A small robot's track runs over wheels that are each built from two equal discs, set 12 mm apart. This is the disc.

- The track's inner face lies 21.5 mm from the wheel's axis, and each disc rolls on a solid lane there, 2 mm wide.
- Bearing: 10 mm outside, 3 mm wide, with an 11.2 mm flange on the wheel's outer face. It must stay put without glue.
- Spacers: three, M3, at 9 mm radius and 120° apart, with 5.5 mm screw heads outside.
- Load: up to 36 N on a wheel, shared by its two discs.
- Students handle it, so no sharp edges.
- Annual need: 16,000.

Sixteen thousand equal flat pieces a year justify a die, so the disc is pierced and blanked from 2 mm 5052 aluminium and then tumbled to take off the edges. The thickness fills the track's lane.

A punched hole is too rough for a bearing, so the seat is reamed afterwards to 9.99 mm, a light press fit.

Three curved windows, 5.5 mm wide, lighten the disc. They leave a rim of 3.5 mm and spokes of 5.4 mm, with a spacer hole in line with each spoke. The narrowest web, between a spacer hole and the bearing seat, is 2.3 mm. That is still more than the sheet's thickness, so the punches leave it sound.

The rim spans about 34 mm between spokes. With 18 N in the middle of that span it bends to roughly 19 MPa, far below yield.

The part in build123d (millimetres):

```python
"""Wheel disc."""

from build123d import *

SHEET = 2
M3_CLEAR = 3.4
WHEEL_D = 43
WHEEL_WINDOW = (15.25, 5.5, 78)  # middle radius, width, degrees between the round ends
WHEEL_PILLAR_R = 9
SPOKES = 3
BEARING_SEAT = 9.99  # the middle of 10 N7


def disc_openings(window, pillar_r):
    """Three curved windows, and a screw hole in line with each spoke; one spoke lies on +Y."""
    radius, width, span = window
    with BuildSketch() as openings:
        with PolarLocations(0, SPOKES, start_angle=-90):
            SlotArc(Edge.make_circle(radius, start_angle=-span / 2, end_angle=span / 2), width)
        with PolarLocations(pillar_r, SPOKES, start_angle=90):
            Circle(M3_CLEAR / 2)
    return openings.sketch


def wheel_plate(bore=BEARING_SEAT):
    openings = disc_openings(WHEEL_WINDOW, WHEEL_PILLAR_R)
    with BuildSketch() as plate:
        Circle(WHEEL_D / 2)
        Circle(bore / 2, mode=Mode.SUBTRACT)
        add(openings, mode=Mode.SUBTRACT)
    return plate.sketch


plate = wheel_plate()
with BuildPart() as disc:
    extrude(plate, SHEET)

result = disc.part
```
